Two feet, one at each end, hold a round air cylinder parallel to a flat beam. We need 40 a year.

- Cylinder: threaded nose M27, 19 mm long, in front of a head 36 mm square. Its nut is 40 mm across flats and 11 mm thick. The axis lies 38 mm off the beam.
- Beam: 63 mm wide, with two M6 screws 45 mm apart across it, 30 mm out from the cylinder's end face.
- The foot may reach 50 mm out from that face, where a rail begins.
- Thrust: 402 N along the axis, and either foot should bear it alone.
- Indoors, dry.

An angle with one bend does this, laser cut from 4 mm S235 and nickel plated. A milled block would waste most of its metal.

The nose passes through a 27.3 mm eye and its nut clamps the upright to the head. Of the nose's 19 mm, 4 go into the sheet, which leaves 15 for the 11 mm nut.

If one foot takes all 402 N, the moment at the bend is 402 N × 36 mm = 14.5 N m. On a section 65 mm wide and 4 mm thick (173 mm³) that is about 84 MPa. At the line of holes 46 mm of width is left, which gives about 120 MPa, half of what S235 bears. That is why the foot keeps its full width at the bend and tapers only above it, from 65 mm to 36 mm at the top. The base is 42 mm long. Between the two screw holes is a plain 6 mm hole.

The part in CadQuery (millimetres):

```python
"""Cylinder foot."""

import cadquery as cq

CLEAR = {3: 3.4, 4: 4.5, 5: 5.5, 6: 6.6}
BOLT_ROWS = (22.5, -22.5)
FOOT_T, FOOT_L, FOOT_W, FOOT_TOP_W, FOOT_HOLES, FOOT_PIN_D = 4, 42, 65, 36, 30, 6
CYL_OFFSET, FOOT_H, FOOT_BEND, FOOT_KNEE, FOOT_EYE = 38, 60, 4, 18, 27.3

half = FOOT_W / 2
piece = (
    cq.Workplane("XZ")
    .polyline([(-FOOT_L, 0), (0, 0), (0, FOOT_H), (-FOOT_T, FOOT_H), (-FOOT_T, FOOT_T), (-FOOT_L, FOOT_T)])
    .close()
    .extrude(half, both=True)
    .edges(cq.selectors.NearestToPointSelector((0, 0, 0)))
    .fillet(FOOT_BEND + FOOT_T)
    .edges(cq.selectors.NearestToPointSelector((-FOOT_T, 0, FOOT_T)))
    .fillet(FOOT_BEND)
)
for side in (-1, 1):
    piece = piece.cut(
        cq.Workplane("YZ")
        .polyline([(side * half, FOOT_KNEE), (side * half, FOOT_H), (side * FOOT_TOP_W / 2, FOOT_H)])
        .close()
        .extrude(-FOOT_T)
    )

piece = (
    piece.copyWorkplane(cq.Workplane("XY", origin=(0, 0, FOOT_T)))
    .pushPoints([(-FOOT_HOLES, z) for z in BOLT_ROWS])
    .hole(CLEAR[6], FOOT_T)
    .copyWorkplane(cq.Workplane("XY", origin=(0, 0, FOOT_T)))
    .pushPoints([(-FOOT_HOLES, 0)])
    .hole(FOOT_PIN_D, FOOT_T)
    .copyWorkplane(cq.Workplane("YZ"))
    .pushPoints([(0, CYL_OFFSET)])
    .hole(FOOT_EYE, FOOT_T)
)

result = piece
```
